- Joins a robot's elbow pivot, forearm drive and wrist motors.
- Datum: elbow axis along Y; Z along the forearm, whose axis lies at X 150.
- Pivot: two taper bearings, 68 outside, with seals, between fork faces at Y ±68. The fork's ears are about 146 across.
- Rod pin at X −64, Z −339: a 32 bore in a far ear, Y 42 to 70. The near ear is a separate plate.
- Roll reducer: face at Z 118, spigot 160, sixteen M6 on a 176 circle. Its grease must not reach the belts behind it; a 55 mm sleeve seal (72 × 8) is given.
- Motor plate at Z −80. Belts run to pulleys near X 256, Y ±52, and must be reachable.
- Valve plate: face at Y −129, M8 at X 106 and 168, Z −64 and −2.
- Eight cables arrive on the side away from the forearm's axis and cross to the motors.
- Peak loads: 5,500 N m about the elbow, 38 kN from the rod.
- 400 a year; dust and splashes.

Pivot, lever, gear room and belt case point in different directions, yet their bores must stay in line. One cored casting in ductile iron holds them together, and is machined from five sides, besides two slanting holes for grease plugs.

The elbow hub is 116 across and 132 wide, which leaves 2 mm to each fork face. Its bearing seats go in 29 mm from each end, so the seals fit outside the bearings.

The lever to the rod is a closed box up to 125 × 104 with 8 mm walls. Two 44 × 86 windows lead the cables in on the side away from the forearm's axis and out toward the motors. Its end carries the far ear and a milled seat for the near one.

A cast wall from Z 38 to 46 holds the sleeve's seal and parts the greased reducer from the dry belts. The belt case has 12 mm walls, and a 76 × 50 hatch through which the belts are led on and checked. In the nose the dry room is 84 mm in radius, with an 8 mm bevel at its lower edge. At 88–90 mm and with half that bevel, two spots on each side would be too thin to cast surely: the room for the fork's ears would leave only 2.5 mm of iron near X 88, Y ±66, Z 8, and the corner beside the belt case only 2.2 mm near X 85, Y ±58, Z 0. Now they have 6.8 and 7.9 mm.

CAD program (FreeCAD, mm):

```python
"""Elbow housing."""

import math
import FreeCAD as App
import Part
from FreeCAD import Vector

X, Y, Z = Vector(1, 0, 0), Vector(0, 1, 0), Vector(0, 0, 1)
SIDES = (-1, 1)  # near and far
CRANK_L = 345
FOREARM_OFFSET = 150
CRANK_RISE = 55.5
FOREARM_DIP = 66.2
PITCH = {3: 0.5, 4: 0.7, 5: 0.8, 6: 1, 8: 1.25, 10: 1.5, 12: 1.75, 16: 2, 20: 2.5, 24: 3}
LEAD = 0.5  # lead-in chamfer


def holes(out, spots, d, depth):
    """Cutters for like holes: the way out of the metal, their mouths, diameter and depth."""
    return [Part.makeCylinder(d / 2, depth, Vector(spot), -out) for spot in spots]


def tapped(out, spots, d, depth, through=False):
    if through:
        return holes(out, spots, d, depth + 0.5)
    drill = round(d - PITCH[d] + 0.01, 1)
    return holes(out, spots, d, depth) + holes(out, spots, drill, depth + 3 * PITCH[d])


def reamed(out, spots, d, depth):
    return holes(out, spots, d, depth + 1.5)


def bore(out, at, steps):
    """Cutter for a stepped bore: the way out of the metal, its mouth, and each step's diameter and depth from the mouth."""
    shape, top = [(0, 0)], 0
    for d, depth in steps:
        shape += [(d / 2 + LEAD, -top), (d / 2, -top - LEAD), (d / 2, -depth)]
        top = depth
    return [spun([*shape, (0, -top)], at, out)]


def piloted(d):
    """The bore that takes a bought unit's spigot."""
    return d + (0.2 if d > 240 else 0.1)


def zero_mark(out, *spots):
    """Drilled dots. Those on two links stand in line at the axis's zero, well within the one motor turn that its encoder must be told"""
    return holes(out, spots, 3, 1.5)


def polar(r, angle):
    return r * math.cos(math.radians(angle)), r * math.sin(math.radians(angle))


def circle_z(pcd, count, z, first=0, x=0, y=0):
    return [(x + u, y + v, z) for u, v in (polar(pcd / 2, first + 360 * k / count) for k in range(count))]


def circle_y(pcd, count, y, first=0, x=0, z=0):
    return [(u, y, v) for u, v, _ in circle_z(pcd, count, 0, first, x, z)]


def moved(at, spots):
    return [at.multVec(Vector(spot)) for spot in spots]


def rounded(corners):
    """A face inside (x, y) or (x, y, radius) corners."""
    points, path = [Vector(c[0], c[1], 0) for c in corners], []
    for k, corner in enumerate(corners):
        p, r = points[k], corner[2] if len(corner) > 2 else 0
        if not r:
            path.append((p, p, p))
            continue
        a = (points[k - 1] - p).normalize()
        b = (points[(k + 1) % len(points)] - p).normalize()
        half = a.getAngle(b) / 2
        path.append((p + a * (r / math.tan(half)), p + (a + b).normalize() * (r / math.sin(half) - r), p + b * (r / math.tan(half))))
    return closed(path)


def banded(circles):
    """A face inside a band drawn anticlockwise round (x, y, radius) circles."""
    normals = [math.degrees(math.atan2(b[1] - a[1], b[0] - a[0]) - math.acos((a[2] - b[2]) / math.dist(a[:2], b[:2]))) for a, b in zip(circles, [*circles[1:], circles[0]])]
    path = []
    for k, (x, y, r) in enumerate(circles):
        turn = (normals[k] - normals[k - 1]) % 360
        path.append(tuple(Vector(x, y, 0) + Vector(*polar(r, normals[k - 1] + turn * f), 0) for f in (0, 0.5, 1)))
    return closed(path)


def closed(path):
    """A face from arcs (start, middle, end) joined by lines."""
    edges = []
    for arc, after in zip(path, [*path[1:], path[0]]):
        if (arc[0] - arc[2]).Length > 1e-6:
            edges.append(Part.Arc(*arc).toShape())
        if (arc[2] - after[0]).Length > 1e-6:
            edges.append(Part.LineSegment(arc[2], after[0]).toShape())
    return Part.Face(Part.Wire(edges))


def oblong(x0, y0, x1, y1, r=0):
    return [(x0, y0, r), (x1, y0, r), (x1, y1, r), (x0, y1, r)]


def slab(face, y0, y1, edge=0):
    """Extrudes an outline in x and z from y0 to y1, and rounds the edges of both sides."""
    solid = face.rotated(Vector(0, 0, 0), X, 90).translated(Y * y0).extrude(Y * (y1 - y0))
    return solid.makeFillet(edge, [e for e in solid.Edges if e.BoundBox.YLength < 0.01]) if edge else solid


def layer(face, z0, z1):
    """Extrudes an outline in x and y from z0 to z1."""
    return face.translated(Z * z0).extrude(Z * (z1 - z0))


def barrel(d, start, way, length):
    """A cylinder from start along way."""
    return Part.makeCylinder(d / 2, length, Vector(start), way)


def block(x0, x1, y0, y1, z0, z1, edge=0):
    solid = Part.makeBox(x1 - x0, y1 - y0, z1 - z0, Vector(x0, y0, z0))
    return solid.makeFillet(edge, solid.Edges) if edge else solid


def spun(points, at, out=Z):
    """The solid of revolution of (radius, z) points."""
    wire = Part.makePolygon([Vector(r, 0, z) for r, z in [*points, points[0]]])
    solid = Part.Face(wire).revolve(Vector(0, 0, 0), Z, 360)
    solid.Placement = App.Placement(Vector(at), App.Rotation(Z, out))
    return solid


ROW_WINDOW = (44, 86, 8)


def row_window(z0, z1):
    w, h, r = ROW_WINDOW
    return layer(rounded(oblong(-w / 2, -h / 2, w / 2, h / 2, r)), z0, z1)


LUG_W, LUG_Y, LUG_L, LUG_SEAT = 82, (42, 70), 120, 42  # the near ear of each fork is a plate, screwed to a seat
LUG_SCREWS = [(-LUG_L + LUG_SEAT / 2, -LUG_Y[0], z) for z in (-22, 22)]
LUG_DOWELS = [(-LUG_L + LUG_SEAT / 2 + u * 11, -LUG_Y[0], v * 32) for u in SIDES for v in SIDES]  # hardened; the rod's 1.8 kN m on the ear plate shears them with 220 MPa
DOWEL_PRESS = 0.03  # they are pressed into the casting, and stay there when the plate comes off


def lug_features(at):
    """What a fork's casting has for the rod pin and the ear plate."""
    return [bore(Y, at.multVec(Vector(0, LUG_Y[1], 0)), [(48, 10), (32, LUG_Y[1] - LUG_Y[0])]),
            tapped(-Y, moved(at, LUG_SCREWS), 10, 20),
            reamed(-Y, moved(at, LUG_DOWELS), 10 - DOWEL_PRESS, 18)]


def lug_body():
    ear = slab(rounded([(-LUG_L, -LUG_W / 2), (LUG_W / 2, -LUG_W / 2, LUG_W / 2), (LUG_W / 2, LUG_W / 2, LUG_W / 2), (-LUG_L, LUG_W / 2)]), *LUG_Y)
    seat = slab(rounded(oblong(-LUG_L, -LUG_W / 2, LUG_SEAT - LUG_L, LUG_W / 2)), -LUG_Y[0], LUG_Y[0])
    return ear.fuse(seat).removeSplitter()


ELBOW_BEARING_D = 68  # 32008
ELBOW_SEAT = 29
LEVER_ANGLE = FOREARM_DIP - CRANK_RISE  # between the lever and the forearm
LEVER_PIN = Vector(-CRANK_L * math.sin(math.radians(LEVER_ANGLE)), 0, -CRANK_L * math.cos(math.radians(LEVER_ANGLE)))
LEVER_LUG = App.Placement(LEVER_PIN, App.Rotation(Y, 180))
LEVER_HALF, ELBOW_WALL, ELBOW_HUB_D, ELBOW_HUB_HALF = 52, 8, 116, 66
LEVER = [(68, 30), (68, -340, 200), (60, -384, 28), (16, -384), (16, -296, 10), (-30, -282, 14), (-57, -214, 120), (-57, 0)]
LEVER_ROOM = [(60, -66, 12), (60, -282, 12), (-22, -272, 10), (-49, -212, 110), (-49, -66, 12)]
LEVER_WINDOWS = [App.Placement(Vector(x, 0, z), App.Rotation(Y, 90 * s)) for s, x, z in ((-1, LEVER[-1][0], -102), (1, LEVER[0][0], -246))]  # the harness goes in and comes out
MOTOR_RISE, MOTOR_SIDE = 108, 52  # the roll and bend motors from the forearm's axis; their belts run dry in the case
CASE_Z, CASE_WALL, CASE_HALF, CASE_FOOT = (-80, 15), 12, 126, 85
NOSE_D, ROLL_SEAT_Z, ROLL_BODY_D, ROLL_PCD = 200, 118, 160, 176
VALVE_PAD_Y = CASE_HALF + 3
CASE_TOP, HATCH_Z, HATCH = FOREARM_OFFSET + MOTOR_RISE + CASE_HALF - MOTOR_SIDE, -33, (38, 25)  # the belts are led on and tried through a hatch: middle, half sizes
HATCH_SCREWS = [(u * (HATCH[0] + 8), v * (HATCH[1] - 5)) for u in SIDES for v in SIDES]
NOSE_PLUGS, NOSE_PLUG_R, NOSE_PLUG_Z = {"fill": -112, "outlet": 68}, 104, 72  # degrees round the nose
NOSE_WALL_Z, ROLL_SEAL = (38, 46), (55, 72, 8)  # this wall and the seal in it shut the roll reducer's grease off from the belts
PULLEY_ROOM = 120  # the roll belt passes its pulley's flange with 3 to spare
CARRIER_SCREWS = [(FOREARM_OFFSET + x, s * y, CASE_Z[0]) for x, y in ((-59, 70), (45, 120), (MOTOR_RISE, 120), (MOTOR_RISE + 68, 40)) for s in SIDES]
CARRIER_DOWELS = [(FOREARM_OFFSET + 73, s * 120, CASE_Z[0]) for s in SIDES]
VALVE_SCREWS = [(x, -VALVE_PAD_Y, z) for x in (106, 168) for z in (-64, -2)]


def nose_plug(angle):
    """The way out of the metal and the mouth of a plug's hole."""
    u, v = polar(NOSE_PLUG_R, angle)
    return Vector(*polar(1, angle), 0), Vector(FOREARM_OFFSET + u, v, NOSE_PLUG_Z)


ELBOW_BORES = [
    *[bore(Y * s, (0, s * ELBOW_HUB_HALF, 0), [(ELBOW_BEARING_D - 0.05, ELBOW_SEAT)]) for s in SIDES],
    bore(Z, (FOREARM_OFFSET, 0, ROLL_SEAT_Z), [(piloted(ROLL_BODY_D), 24)]),
    bore(Z, (FOREARM_OFFSET, 0, NOSE_WALL_Z[1]), [ROLL_SEAL[1:]]),
]
ELBOW_HOLES = {
    "roll": tapped(Z, circle_z(ROLL_PCD, 16, ROLL_SEAT_Z, 11.25, FOREARM_OFFSET), 6, 14),
    "carrier": tapped(-Z, CARRIER_SCREWS, 6, 14),
    "dowels": reamed(-Z, CARRIER_DOWELS, 6, 10),
    "valve": tapped(-Y, VALVE_SCREWS, 8, 13),
    "plugs": tapped(Z, [(x, s * y, CASE_Z[1]) for x, y in ((280, 45), (232, 98)) for s in SIDES], 6, 14, True),  # they hold it on the mill
    "hatch": tapped(X, [(CASE_TOP, y, HATCH_Z + z) for y, z in HATCH_SCREWS], 4, CASE_WALL, True),
    **{what: tapped(nose_plug(angle)[0], [nose_plug(angle)[1]], 10, 20, True) for what, angle in NOSE_PLUGS.items()},
    "zero": zero_mark(Y, (FOREARM_OFFSET, NOSE_D / 2 - 1.5, ROLL_SEAT_Z - 8)),
    "tooling": holes(Y, circle_y(94, 6, ELBOW_HUB_HALF), 9, 2 * ELBOW_HUB_HALF + 0.5),
}


def case_outline(inset=0):
    top, r = FOREARM_OFFSET + MOTOR_RISE, CASE_HALF - MOTOR_SIDE
    return banded([(CASE_FOOT + 22, 22 - CASE_HALF, 22 - inset), (top, -MOTOR_SIDE, r - inset), (top, MOTOR_SIDE, r - inset), (CASE_FOOT + 22, CASE_HALF - 22, 22 - inset)])


def elbow_body():
    case = layer(case_outline(), *CASE_Z)
    body = case.makeFillet(14, [e for e in case.Edges if e.BoundBox.ZMin > CASE_Z[1] - 0.1])
    r = NOSE_D / 2
    nose = spun([(0, 0), (r + 8, 0), (r + 8, 30), (r + 5, 55), (r, 80), (r - 2, ROLL_SEAT_Z), (0, ROLL_SEAT_Z)], (FOREARM_OFFSET, 0, 0))
    body = body.fuse(nose.rotated(Vector(FOREARM_OFFSET, 0, 0), Z, 180))  # its seam lies inside the lever's root
    body = body.fuse(block(92, 182, -VALVE_PAD_Y, -CASE_HALF + 10, CASE_Z[0] + 4, 12))
    body = body.fuse(slab(rounded([(20, CASE_Z[0] + 4), (CASE_FOOT + 8, CASE_Z[0] + 4), (CASE_FOOT + 8, 92), (42, 92, 10), (20, 40)]), -LEVER_HALF - 6, LEVER_HALF + 6, 4))
    body = body.fuse(slab(rounded(LEVER), -LEVER_HALF, LEVER_HALF, 6))
    body = body.fuse(lug_body().transformed(LEVER_LUG.toMatrix()))
    body = body.fuse(slab(rounded([(-90, -325), (-57, -235), (10, -235), (10, -325)]), LUG_Y[0] + 2, LUG_Y[1] - 6)).removeSplitter()
    body = body.cut(block(-110, 80, -LUG_Y[1], -LUG_Y[0], -400, LEVER_PIN.z + LUG_W / 2 + 1))  # seat of the ear plate
    body = body.fuse(barrel(ELBOW_HUB_D, (0, -ELBOW_HUB_HALF, 0), Y, 2 * ELBOW_HUB_HALF)).removeSplitter()
    body = body.cut(slab(rounded(LEVER_ROOM), ELBOW_WALL - LEVER_HALF, LEVER_HALF - ELBOW_WALL))
    body = body.cut(block(25, 54, -8, LUG_Y[0] - 2, -368, -270, 6))  # the core runs on behind the ear plate's seat
    for at in LEVER_WINDOWS:
        body = body.cut(row_window(-ELBOW_WALL - 4, 4).transformed(at.toMatrix()))
    for s in SIDES:  # room for the ears of the lower arm
        body = body.cut(barrel(176, (0, s * ELBOW_HUB_HALF, 0), Y * s, 60))
    for angle in NOSE_PLUGS.values():
        out, spot = nose_plug(angle)
        body = body.fuse(barrel(22, spot, -out, 10))
    body = body.removeSplitter()
    hatch = rounded(oblong(-HATCH[0], HATCH_Z - HATCH[1], HATCH[0], HATCH_Z + HATCH[1], 8))
    hatch = hatch.rotated(Vector(0, 0, 0), Vector(1, 1, 1), 120).translated(X * CASE_TOP)
    body = body.cut(hatch.extrude(X * (-2 * CASE_WALL)))
    body = body.cut(layer(case_outline(CASE_WALL), CASE_Z[0], CASE_Z[1] - 14))
    body = body.fuse(block(94, 180, CASE_WALL - CASE_HALF - 4, CASE_WALL - CASE_HALF + 6, CASE_Z[0] + 4, CASE_Z[1] - 10)).removeSplitter()  # keeps the valve plate's threads blind
    (back, front), hub, way_through = NOSE_WALL_Z, ROLL_SEAL[1] / 2 + 8, ROLL_SEAL[1] / 2 - 5
    dry = [(0, CASE_Z[0]), (PULLEY_ROOM / 2, CASE_Z[0]), (PULLEY_ROOM / 2, -4), (PULLEY_ROOM / 2 + 4, 0), (76, 0), (84, 8), (84, back - 4), (80, back), (hub + 6, back), (hub, back - 6), (way_through, back - 6)]  # leaves 6.8 of iron at the room for the ears, and 7.9 at the corner beside the case
    greased = [(way_through, front), (82, front), (86, front + 4), (86, 88), (ROLL_BODY_D / 2 - 3, 100), (ROLL_BODY_D / 2 - 3, ROLL_SEAT_Z), (0, ROLL_SEAT_Z)]
    body = body.cut(spun(dry + greased, (FOREARM_OFFSET, 0, 0)))
    return body.cut(barrel(58, (0, -ELBOW_HUB_HALF, 0), Y, 2 * ELBOW_HUB_HALF))


def make_elbow_housing():
    housing = elbow_body()
    for cutters in [*ELBOW_BORES, *ELBOW_HOLES.values(), *lug_features(LEVER_LUG)]:
        housing = housing.cut(cutters)
    return housing.removeSplitter()


result = make_elbow_housing()
Part.show(result)
```
